A technician's laptop socket hides under the sloping nose of the robot's shell. Give it a lid that lies flush, stays shut on rough floors and opens without a tool.

The shell is 3.5 mm thick. Its outer face falls like a cone, from radius 366 mm at 313 mm height to radius 462 mm at 272 mm, about the robot's vertical axis. The opening, seen from above, is 72 mm fore and aft by 107 mm across, with R4.5 corners, centred 417 mm ahead of that axis. A frame bonded underneath leaves a 6 mm ledge all round. On its left and right it has catch edges, 95 mm apart, 48 mm long and about 15 mm below the ledge. At the middle of the rear edge the frame is notched 14 mm wide for a fingertip.

It is painted with the shell. Expect 300 a year and a few spares.

The lid's face is a piece of a cone, and it needs springy catches. For 300 a year I print it in PA12, which gives both in one piece without a mould and bends without cracking.

The lid is as thick as the shell, 3.5 mm, so resting on the ledge brings it flush. A gap of 0.6 mm all round leaves room for paint.

Two hooks hang from it, left and right, 54 mm wide and 3.6 mm thick. Each barb reaches 0.7 mm under its catch edge. Over a length of 15 mm that strains the nylon by 1.5 × 3.6 × 0.7 / 15² = 1.7%, which it can take again and again. The barbs slope on both sides, so the lid presses in and pulls out.

A nick of 14 × 2 mm in the rear edge meets the frame's notch and takes a fingernail. The force to open it is to be tested.

The part in CadQuery (millimetres):

```python
"""Hatch. Lies flush in the nose over the data socket and clips under its frame; the nick takes a fingernail to lift it off."""

import math
import cadquery as cq


def polar(r, angle):
    return r * math.cos(math.radians(angle)), r * math.sin(math.radians(angle))


LENGTH, WIDTH, CORNER_R = 960, 760, 250
CORNER_X, CORNER_Y = LENGTH / 2 - CORNER_R, WIDTH / 2 - CORNER_R
FLOOR_GAP = 20
DRAFT = 1  # the walls lean in so that the shell leaves its hollow tool
SHELL_WALL = 3.5
KNEE_R = 12
RIM_R, RIM_Z = 366, 313
SHOULDER = [(0, 462, 272, 257), (9, 467, 272, 257), (17, 478, 275, 259), (22, 479, 281, 262), (27, 465, 293, 264),
            (33, 450, 303, 266), (40, 435, 309, 266), (48, 417, 311, 266), (54, 406, 311, 271), (59, 397, 311, 283),
            (64, 390, 311, 294), (71, 381, 311, 302), (80, 373, 311, 303), (90, 369, 311, 303)]
BROW_Z = 244
HATCH_X, HATCH_L, HATCH_W, HATCH_GAP, HATCH_CORNER = -417, 72, 107, 0.6, 4.5
HATCH_Z, HATCH_SLOPE, HATCH_LAP = 282, 23, 6  # the frame's underside
HOOK_W, HOOK_T, HOOK_DROP, HOOK_BARB = 54, 3.6, 10, 0.7
NICK_W, NICK_DEEP = 14, 2  # a fingernail lifts the hatch here


def lean(z):
    return (z - FLOOR_GAP) * math.tan(math.radians(DRAFT))


def plan_radius(azimuth, inset):
    (x, y), r = map(abs, polar(1, azimuth)), CORNER_R - inset
    if (CORNER_X + r) * y <= CORNER_Y * x:
        return (CORNER_X + r) / x
    if (CORNER_Y + r) * x <= CORNER_X * y:
        return (CORNER_Y + r) / y
    along = CORNER_X * x + CORNER_Y * y
    return along + math.sqrt(along ** 2 - CORNER_X ** 2 - CORNER_Y ** 2 + r ** 2)


def crown(wall):
    """All that lies under the deck and its facets, or a wall's thickness under them."""
    half = SHOULDER + [(180 - a, *row) for a, *row in SHOULDER[-2::-1]]
    rows = half + [(360 - a, *row) for a, *row in half[-2:0:-1]]
    past, profiles = 6, []
    for azimuth, knee_r, knee_z, edge_z in rows:
        edge_r = plan_radius(azimuth, lean(edge_z))
        deck, facet = math.atan2(RIM_Z - knee_z, knee_r - RIM_R), math.atan2(knee_z - edge_z, edge_r - knee_r)
        knee, under = (deck + facet) / 2, wall / math.cos((facet - deck) / 2)
        profile = [(LENGTH * 0.6, 0),
                   (edge_r + past * math.cos(facet) - wall * math.sin(facet), edge_z - past * math.sin(facet) - wall * math.cos(facet)),
                   (knee_r - under * math.sin(knee), knee_z - under * math.cos(knee)),
                   (RIM_R - past - wall * math.sin(deck), RIM_Z + past * math.tan(deck) - wall * math.cos(deck)),
                   (RIM_R - 5 * past, RIM_Z + past - wall)]
        profiles.append([cq.Vector(*polar(r, azimuth), z) for r, z in profile])
    azimuths = [row[0] for row in rows] + [360]
    rings = [cq.Wire.assembleEdges([cq.Edge.makeSpline(list(ring), periodic=True, parameters=azimuths)])
             for ring in zip(*profiles)]
    solid = cq.Solid.makeLoft(rings, True)
    knee_edge = sorted(solid.Edges(), key=lambda e: e.Length())[-3]
    return cq.Workplane(obj=solid.fillet(KNEE_R - wall, [knee_edge]))


HATCH_SEAT = cq.Plane((HATCH_X, 0, HATCH_Z), (1, 0, 0), (0, 0, 1)).rotated((0, -HATCH_SLOPE, 0))
HOOK_SEAT = cq.Plane(HATCH_SEAT.toWorldCoords((0, 0, -HOOK_DROP)), (0, 1, 0), HATCH_SEAT.xDir)

inner, barb = HATCH_W / 2 - HATCH_LAP - 0.3, HATCH_W / 2 - HATCH_LAP + HOOK_BARB

lid = (
    cq.Workplane("XY", origin=(HATCH_X, 0, BROW_Z))
    .box(HATCH_L - 2 * HATCH_GAP, HATCH_W - 2 * HATCH_GAP, RIM_Z - BROW_Z, centered=(True, True, False))
    .edges("|Z")
    .fillet(HATCH_CORNER - HATCH_GAP)
    .cut(crown(SHELL_WALL))
)
nick = (
    cq.Workplane("XY", origin=(HATCH_X + HATCH_L / 2, 0, BROW_Z))
    .box(2 * (HATCH_GAP + NICK_DEEP), NICK_W, RIM_Z, centered=(True, True, False))
)
lid = lid.cut(nick)

hooks = (
    cq.Workplane(HOOK_SEAT)
    .polyline([(inner - HOOK_T, 30), (inner - HOOK_T, -5), (inner - 0.4, -5), (barb, -1.5), (barb, -0.8), (inner, 0.2), (inner, 30)])
    .close()
    .extrude(HOOK_W, both=True)
    .mirror("XZ", union=True)
    .intersect(cq.Workplane("XY", origin=(HATCH_X, 0, 0)).box(HOOK_W, HATCH_W, 4 * RIM_Z))
)

result = hooks.union(lid).intersect(crown(0))
```
